Needed: 50,000 housings a year for a drone's slide-in battery, of about 110 g. Measure y aft from the stop in the bay, z from the bay's middle height. The bay is 37.8 × 21.6 mm at y 0 and 39.2 × 23.0 at y 75, where its mouth begins to flare. At y 82 a tail cap is joined on. Inside go two stacked cells, together 30 × 18 × 70, from y 9.2; a dividing wall behind them needs support at y 79.2. A socket, 14 × 6.4 and 7.2 long, sits in the nose at z -5.5, with screws at x ±4.5, z 0.2; the foam between it and the cells needs more backing beside it. The aircraft's catch is a wall whose front face is at y 92 and lower edge at z 15.3, under a ceiling at z 16.8. The pack must lock there in spite of tolerances, even hanging tail down, and free under a thumb.

A long box, open at one end, is moulded in ABS and pulled along its length. That needs draft, so the case grows from 37.4 × 21.2 at the nose to 39.0 × 22.8 at the mouth. This matches the bay's taper: 0.2 mm of play all round when home, more on the way in.

Walls are 1.2 mm. A ledge on each side ends at y 79.2 to carry the dividing wall, and two ribs beside the socket back the foam.

The latch is part of the case, a tongue up to 13 mm wide from y 72.5 to 104, thinning toward its tip. Its barb rises 1.2 mm above the catch's lower edge, ample for the 1.1 N of a hanging pack. Bending 1.2 mm over 18.9 mm strains the root by at most 1.5 × 2.3 × 1.2 / 18.9² = 1.2%, which ABS stands repeatedly.

The barb's face is at y 91.4, 0.6 mm beyond the catch, so the tongue has room to spring up.

The model, in CadQuery:

```python
"""Battery case, placed as in the aircraft: the brief's y 0 is y -25 here, and its z 0 is z 44."""

import math
import cadquery as cq

THIN_WALL = 1.2
RIB = 1.1
SHUT_OFF = 3
CLEAR_D = 2
TAIL_Y = 70
PACK_Y, PACK_Z, PACK_FRONT, PACK_DRAFT, PACK_R = (-25, 57), 44, (37.4, 21.2), 0.55, 2.5
CELL_SIZE = (30, 70, 9)
CELL_Y = -15.8
SOCKET_SIZE = (14, 7.2, 6.4)
SOCKET_Z = 38.5
SOCKET_SCREWS = (4.5, 44.2)
LATCH_W = 13
LATCH_Y = (44, 47.5, 79)
LATCH_Z = 56.6
LATCH_T = 2.4
LATCH_TIP_T = 1.4
CATCH_Y = 67
BARB_H = 1.5
OVERTRAVEL = 0.6
BARB_Y = CATCH_Y - OVERTRAVEL
LEDGE = 1.2


def slope(degrees):
    return math.tan(math.radians(degrees))


def both(*spots):
    """Each spot and its mirror image across x = 0."""
    return [(side * x, y) for x, y in spots for side in (1, -1)]


def pack_size(y):
    """Width and height of the battery case at y."""
    return [size + 2 * (y - PACK_Y[0]) * slope(PACK_DRAFT) for size in PACK_FRONT]


def pack_section(y, inset=0):
    wide, high = pack_size(y)
    section = cq.Sketch().rect(wide - 2 * inset, high - 2 * inset).vertices().fillet(PACK_R - inset).reset()
    return section.moved(cq.Location((0, PACK_Z, -y)))


def pack_loft(y0, y1, inset=0):
    """The case's tapered body from y0 to y1, with its sides moved in by the inset."""
    return cq.Workplane("XZ").placeSketch(pack_section(y0, inset), pack_section(y1, inset)).loft()


def rib_y(spots, wide, high, y0, y1, taper):
    """A rib at each (x, z), wide by high at y0, growing toward y1 by the taper."""
    grow = 2 * (y0 - y1) * slope(taper)
    return (
        cq.Workplane("XZ", origin=(0, y1, 0))
        .pushPoints(spots)
        .rect(wide + grow, high + grow)
        .extrude(y1 - y0, taper=taper)
    )


def latch_width():
    """The latch is widest at the case's mouth."""
    right = [(LATCH_W / 2 - abs(y - PACK_Y[1]) * slope(SHUT_OFF), y) for y in (LATCH_Y[0], PACK_Y[1], LATCH_Y[2])]
    left = [(-x, y) for x, y in reversed(right)]
    return cq.Workplane("XY", origin=(0, 0, LATCH_Z)).polyline(right + left).close().extrude(7, both=True)


CELL_END = CELL_Y + CELL_SIZE[1]

(front, rear), (foot, root, tip) = PACK_Y, LATCH_Y
roof, top, lean = PACK_Z + pack_size(rear)[1] / 2, LATCH_Z + LATCH_T, slope(PACK_DRAFT)

side = [
    (foot, roof - 0.7),
    (rear, roof - 0.7),
    (rear, roof),
    (root, roof + (rear - root) * lean),
    (root, LATCH_Z),
    (TAIL_Y, top - LATCH_TIP_T - 0.1),
    (tip, top - LATCH_TIP_T),
    (tip, top - (tip - rear) * lean),
    (BARB_Y, top - (BARB_Y - rear) * lean),
    (BARB_Y, top + BARB_H),
    (rear, top),
    (root - 1.2, top - (rear - root + 1.2) * lean),
    (foot, roof),
]
latch = cq.Workplane("YZ").polyline(side).close().extrude(LATCH_W, both=True).intersect(latch_width())

# their ends carry the cell holder
ledges = rib_y(
    both((pack_size(CELL_END)[0] / 2 - THIN_WALL, PACK_Z + 1)),
    2 * LEDGE, RIB - 0.1, CELL_END, front + THIN_WALL, PACK_DRAFT,
).intersect(pack_loft(front, rear, THIN_WALL / 2))

# with the socket, they back the cell pad
pad_ribs = rib_y(both((10.5, PACK_Z + 4)), RIB, 11.6, front + SOCKET_SIZE[1], front + THIN_WALL, 0.6)

front_plane = cq.Workplane("XZ", origin=(0, front, 0))
screw_holes = front_plane.pushPoints(both(SOCKET_SCREWS)).circle(CLEAR_D / 2).extrude(-THIN_WALL)
socket_opening = (
    cq.Workplane("XZ", origin=(0, front, SOCKET_Z))
    .rect(SOCKET_SIZE[0] + 0.2, SOCKET_SIZE[2] + 0.2)
    .extrude(-THIN_WALL)
)

case = (
    pack_loft(front, rear)
    .faces("<Y")
    .edges()
    .chamfer(0.9)
    .union(latch)
    .cut(pack_loft(front + THIN_WALL, rear, THIN_WALL))
    .union(ledges)
    .union(pad_ribs)
    .cut(screw_holes)
    .cut(socket_opening)
)

result = case
```
